Two of these keep a press ram from turning while it slides at up to 175 mm/s, so 240 are needed a year. Each sits in a pocket of the ram, 60 x 19.7 mm with 4.5 mm corner radii, whose floor lies 65.5 mm from the ram's axis, and runs in a greased steel keyway 20 mm wide that begins at the 72.5 mm radius of the bore and ends at 78 mm. The flank carries 2.4 kN in either direction. At the end of the return, an inductive switch in the keyway's floor must find an unbroken metal face on the rear 20 mm of the part.

The sliding flank decides the material. Bronze CuSn12 runs on the steel keyway without seizing, and it is easily milled and then tumbled.

The key is 59.9 x 19.7 mm with 4.5 mm corners, so it fits its pocket tightly across and has 0.3 mm of play in the keyway. At 12 mm high it ends 77.5 mm from the axis, 0.5 mm short of the keyway's floor. About 5 mm of its height runs in the keyway. Over the 51 mm of straight flank, 2,400 N gives about 9 N/mm².

Two M6 screws hold it, with their heads sunk below the top. They stand in the middle and 20 mm ahead of it, which leaves the rear 24 mm plain for the switch. The pocket takes the side load, and the screws keep the key down.

The model, in build123d:

```python
"""Guide key. z = 0 is its underside, 65.5 from the ram's axis; z points outward and x forward."""

from build123d import *

EDGE = 0.5
RUNNING_PLAY = 0.1
CLEARANCE = {3: 3.2, 4: 4.5, 5: 5.5, 6: 6.6, 8: 9, 10: 11, 12: 13.5}
COUNTERBORE = {4: (8, 4.5), 5: (9.5, 5.5), 6: (11, 6.5), 8: (14, 9), 10: (17, 11), 12: (20, 13)}  # diameter, depth
KEYWAY_W = 20
GUIDE_KEY_L, GUIDE_KEY_H, GUIDE_KEY_CORNER = 60, 12, 4.5
GUIDE_KEY_W = KEYWAY_W - 3 * RUNNING_PLAY  # tight in its P9 pocket, and freer in its keyway than the ram in its guides
GUIDE_KEY_SCREW, GUIDE_KEY_SPAN = (6, 12), 20  # in the middle and the front: the plain rear end is the home switch's target


def key_holes(z=0):
    return [Pos(x, 0, z) for x in (0, GUIDE_KEY_SPAN)]


def profile(*points):
    """Half the section of a turned piece, from (diameter, z) pairs."""
    with BuildSketch(Plane.XZ) as half:
        with BuildLine():
            Polyline(*[(d / 2, z) for d, z in points], close=True)
        make_face()
    return half.sketch


def counterbored(screw, thickness):
    """The room of a counterbored hole below z = 0."""
    hole_d, (d, depth) = CLEARANCE[screw[0]], COUNTERBORE[screw[0]]
    with BuildPart() as hole:
        revolve(profile((0, 0), (d, 0), (d, -depth), (hole_d, -depth), (hole_d, -thickness), (0, -thickness)), Axis.Z)
    return hole.part


with BuildPart() as key:
    with BuildSketch():
        RectangleRounded(GUIDE_KEY_L - RUNNING_PLAY, GUIDE_KEY_W, GUIDE_KEY_CORNER)
    extrude(amount=GUIDE_KEY_H)
    chamfer(key.edges().group_by(Axis.Z)[-1], EDGE)
    with Locations(*key_holes(GUIDE_KEY_H)):
        add(counterbored(GUIDE_KEY_SCREW, GUIDE_KEY_H), mode=Mode.SUBTRACT)

result = key.part
```
